A toy robot carries a dart launcher on its shoulder, and this piece holds the launcher's drum and closes its back; the datum is the dart's axis and the torso's parting plane, which crosses it. The drum, 31 mm across at the rear, runs from 11 mm ahead to 16 mm behind, with a bulkhead whose rear face is 7 mm ahead and has 2.5 mm screw holes 9.7 mm either side of the axis; a plunger 7.4 mm across and 7 mm long slides back 15 mm from it and needs a stop, and a spring 5.2 mm across needs a seat 17.6 mm behind, for 3.4 N. The torso's top is 22 mm below the axis, 1.6 mm thick, with a slot 6 mm wide and 4 mm deep into each half, 13 mm toward the head; farther out a moving shoulder comes to 21 mm below the axis, and the need is 100,000 a year.

Drum, plunger, spring and torso all need something behind or below them, so one ABS moulding does all four jobs.

A trough cups the drum over 56° each side of the bottom and leaves the rest in view. Its wall is about 2 mm, and a 3.4 mm bead stiffens each rim. Its underside is 17.7 mm below the axis, clear of the shoulder.

The rear disc closes the drum. In its middle a boss reaches in to 15 mm behind the datum and stops the plunger after its 15 mm. A pocket inside the boss seats the spring. Two long tubes reach forward to the bulkhead, so short screws sunk in them clamp the whole launcher together.

A hollowed strut leads down to a T-shaped foot, 6 mm wide at the neck and 11 mm over the ears. The torso's halves close round it, and no screw is needed there.

The model, in CadQuery:

```python
"""Launcher cradle."""

import math
import cadquery as cq

RIGHT, LEFT = -1, 1
WALL = 1.6
RIB = 1.3
CORE_DRAFT = 0.7  # ribs, bosses and bores
CLEAR_D = 2.5
WELL_D, TUBE_D = 5.2, 7.6
YOKE_Z = 176.5
TENON_HALF, TENON_DEEP, TENON_EAR, TENON_T = 3, 4, 2.5, 1.8  # T-shaped feet, trapped between the torso's halves
CRADLE_FOOT_X = -28.5
LAUNCHER_AT = (-41.5, 0, 198.5)
DRUM_R = 15.5
DRUM_Y = (-11, 16)
BULKHEAD_Y = (-8.4, -7)
DRUM_SCREW_X = 9.7
CRADLE_ANGLE, CRADLE_T, CRADLE_BEAD_D = 56, 2.2, 3.4
STROKE, PLUNGER_D, PLUNGER_L, LAUNCH_SPRING = 15, 7.4, 7, (5.2, 0.4, 23)


def tan(degrees):
    return math.tan(math.radians(degrees))


def polar(r, degrees):
    return r * math.cos(math.radians(degrees)), r * math.sin(math.radians(degrees))


def oblong(u0, u1, v0, v1):
    return [(u0, v0), (u1, v0), (u1, v1), (u0, v1)]


def prism(points, a, b):
    """An outline of (x, z) drawn along y from a to b. It has its true size at a and narrows toward b."""
    return cq.Workplane("XZ", origin=(0, a, 0)).polyline(points).close().extrude(a - b, taper=CORE_DRAFT)


def post(centre, d, a, b, draft=0):
    """A round post along y, d across at a, which narrows toward b by its draft."""
    base, way, length = cq.Vector(centre[0], a, centre[1]), cq.Vector(0, b - a, 0), abs(b - a)
    if draft:
        return cq.Solid.makeCone(d / 2, d / 2 - length * tan(draft), length, base, way)
    return cq.Solid.makeCylinder(d / 2, length, base, way)


def turned(profile):
    """A profile of (radius, place along y), revolved."""
    return cq.Workplane("XY").polyline(profile).close().revolve(360, (0, 0, 0), (0, 1, 0))


DRUM_SCREWS = [(-DRUM_SCREW_X, 0), (DRUM_SCREW_X, 0)]
SPRING_FRONT = BULKHEAD_Y[1] + WALL
down, out = polar(DRUM_R + CRADLE_T - 0.4, CRADLE_ANGLE)
CRADLE_TIPS = [(s * out, 0.5 - down) for s in (RIGHT, LEFT)]

(front, back), x, z = DRUM_Y, CRADLE_FOOT_X - LAUNCHER_AT[0], YOKE_Z - LAUNCHER_AT[2]
inner, outer, split = DRUM_R + 0.05, DRUM_R + CRADLE_T, TENON_DEEP
strut = [(x - 5.5, z + 0.05), (x + 5.2, z + 0.05), (x - 2.6, -13.8), (x - 10.6, -16.4)]
spring_end = SPRING_FRONT + LAUNCH_SPRING[2]

# The shell under the drum, with beads along its edges
cradle = turned([
    (0, front - 1), (outer - 0.6, front - 1), (outer - 0.15, front),
    (outer, split), (outer - 0.15, back + WALL), (0, back + WALL),
])
cradle = cradle.intersect(prism(oblong(-25, 25, -25, -polar(outer, CRADLE_ANGLE)[0] + 0.6), back + 3, front - 2))
for at in CRADLE_TIPS:
    for end in (front - 1, back):
        cradle = cradle.union(post(at, CRADLE_BEAD_D, split, end, CORE_DRAFT))
for angle in (14, 34):
    slot = prism(oblong(-0.8, 0.8, -25, 0.7 - outer), front - 2, front + 7)
    cradle = cradle.cut(slot.rotate((0, 0, 0), (0, 1, 0), angle))

# The strut and its T-shaped foot
under = z - WALL - 0.25
ear = TENON_HALF + TENON_EAR
cradle = (
    cradle
    .union(prism(strut, split, -8))
    .union(prism(strut, split, 7))
    .union(
        prism(oblong(x - ear, x + ear, under - TENON_T, under), split, -TENON_DEEP)
        .union(prism(oblong(x - TENON_HALF, x + TENON_HALF, under - TENON_T / 2, z + 1), split, -TENON_DEEP))
    )
)

# The strut's hollow stops short of the shell
hollow = (
    cq.Workplane("XZ", origin=(0, -9, 0))
    .polyline(strut).close()
    .offset2D(-1.4, "intersection")
    .extrude(-9 - (split - 1), taper=CORE_DRAFT)
    .cut(cq.Workplane(obj=post((0, 0), 2 * outer + 0.3, split, -10, CORE_DRAFT)))
)
cradle = cradle.cut(hollow).cut(post((0, 0), 2 * inner, back, front - 2, -CORE_DRAFT))

# The drum's back, with the plunger's stop, the spring's seat and the screws' tubes
stop = BULKHEAD_Y[1] + STROKE + PLUNGER_L
cradle = cradle.union(turned([
    (0, stop), (PLUNGER_D / 2 + 0.2, stop), (PLUNGER_D / 2 + 0.3, back),
    (DRUM_R - 0.7, back), (DRUM_R - 0.9, back + WALL),
    (4.6, back + WALL), (4, spring_end + WALL), (0, spring_end + WALL),
]))
for at in DRUM_SCREWS:
    cradle = cradle.union(post(at, TUBE_D - 0.4, BULKHEAD_Y[1], back + 1, -CORE_DRAFT))
cradle = cradle.cut(post((0, 0), LAUNCH_SPRING[0] + 0.3, spring_end, 10, -1))
for at in DRUM_SCREWS:
    cradle = cradle.cut(post(at, WELL_D - 0.2, BULKHEAD_Y[1] + RIB, back + 3, -CORE_DRAFT))
    cradle = cradle.cut(post(at, CLEAR_D, -10, 0))

result = cradle
```
